The lower skin of a floor robot comes in two mirrored halves; design the right one, seen from the front.

Datum: the floor under the machine's middle.
- Chassis faces to lie on: 300.5 mm out and 394.5 ahead. M5 threads 194 high: in the side 310 ahead, at 0 and 290 behind; in front on the centreline, shared with the other half.
- Covers above: inner faces 302.5 out and 396.5 ahead, joined by a 45-degree facet that leaves the front 264 out. Hems at 216 or lower; go up behind them. The side ends at 330 behind.
- A bonded safety strip, 83 to 100 high, runs round the nose to 315 ahead; its lead enters 335 ahead, 95 high. A tube behind the front face, 90 to 115 high, takes bumps of 500 N.
- Brush hubs under the front corner reach 80 high.
- A squeegee swings out up to 70 high from 215 behind, and up to 155 from 245 behind.

Wet floors, trolley knocks. 300 a year.

Knocks and a strip that needs firm backing call for steel. DC01 sheet, 1.52 mm thick, fills the space between chassis and covers. It is laser-cut, folded and powder coated. Two 45-degree bends follow the covers' facet, so no forming tool is needed.

The skirt stands from 88 to 224 mm high. The lower edge clears the brush hubs and still backs 12 of the strip's 17 mm; the upper edge laps 8 mm behind the highest hem. The front face lies on the tube, which takes the bumps.

Toward the rear the lower edge climbs from 195 mm behind the middle and runs on at 172 mm high, clear of the swinging squeegee. The tail that remains holds the rear screw.

The front edge stops 1.5 mm short of the centreline and is notched there for the shared screw, whose head clamps both halves. A 5.5 mm hole lets the strip's lead in.

CAD program (FreeCAD, mm):

```python
"""Right skirt."""

import math

import FreeCAD as App
import Part
from FreeCAD import Vector

HALF = 306
REAR_Y = 400
REAR_SEAM_Y = 330
SKIRT_Y, SKIRT_X, SKIRT_CORNER, SKIRT_Z, SKIRT_CUT = -396, 302, 264, (88, 224), (195, 245, 172)
EDGE_LEAD = (-335, 95)  # y and z of the hole for the safety strip's lead
THIN = 1.52
BEND_R = {THIN: 2}
CLEAR = {3: 3.4, 4: 4.5, 5: 5.5, 6: 6.6, 8: 9}  # clearance holes
SKIRT_SCREW_Z = 194
SKIRT_SCREW_Y = (-310, 0, 290)


def drill(shape, points, way, d, depth):
    return shape.cut([Part.makeCylinder(d / 2, depth, point, way) for point in points])


def outline(corners):
    """A polygon face from pairs of a point and the radius that rounds it."""
    bends = []
    for i, (point, r) in enumerate(corners):
        if not r:
            bends.append((point, None, point))
            continue
        back = (corners[i - 1][0] - point).normalize()
        ahead = (corners[(i + 1) % len(corners)][0] - point).normalize()
        half = back.getAngle(ahead) / 2
        start = point + back * (r / math.tan(half))
        end = point + ahead * (r / math.tan(half))
        middle = point + (back + ahead).normalize() * (r / math.sin(half) - r)
        bends.append((start, middle, end))
    edges = []
    for (start, middle, end), following in zip(bends, bends[1:] + bends[:1]):
        if middle is not None:
            edges.append(Part.Arc(start, middle, end).toShape())
        edges.append(Part.LineSegment(end, following[0]).toShape())
    return Part.Face(Part.Wire(edges))


def folded(points, t, z):
    """The section of a bent sheet. The points follow one face; the metal lies to their left."""
    corners = [Vector(x, y, z) for x, y in points]
    left = [Vector(0, 0, 1).cross((b - a).normalize()) for a, b in zip(corners, corners[1:])]
    near, far, radius = [], [], BEND_R[t]
    for corner, before, after in zip(corners, [left[0], *left], [*left, left[-1]]):
        turn, other = before.cross(after).z, corner + (before + after) * (t / (1 + before.dot(after)))
        radii = (0, 0) if abs(turn) < 1e-6 else (radius + t, radius) if turn > 0 else (radius, radius + t)
        near.append((corner, radii[0]))
        far.append((other, radii[1]))
    return outline(near + far[::-1])


X = Vector(1, 0, 0)
Y = Vector(0, 1, 0)

low, high = SKIRT_Z
part = folded([(1.5, SKIRT_Y), (SKIRT_CORNER, SKIRT_Y), (SKIRT_X, SKIRT_Y + SKIRT_X - SKIRT_CORNER), (SKIRT_X, REAR_SEAM_Y - 5)], THIN, low).extrude(Vector(0, 0, high - low))

cut_x = SKIRT_X - 5
notch = outline([
    (Vector(cut_x, SKIRT_CUT[0] - 6, low - 10), 0),
    (Vector(cut_x, SKIRT_CUT[1], SKIRT_CUT[2]), 15),
    (Vector(cut_x, REAR_Y, SKIRT_CUT[2]), 0),
    (Vector(cut_x, REAR_Y, low - 10), 0),
])
part = part.cut(notch.extrude(X * (HALF - cut_x)))

part = drill(part, [Vector(HALF, y, SKIRT_SCREW_Z) for y in SKIRT_SCREW_Y], -X, CLEAR[5], 10)
part = drill(part, [Vector(HALF, *EDGE_LEAD)], -X, 5.5, 10)
part = drill(part, [Vector(0, SKIRT_Y - 1, SKIRT_SCREW_Z)], Y, CLEAR[5], THIN + 2)

result = part.removeSplitter()
Part.show(result)
```
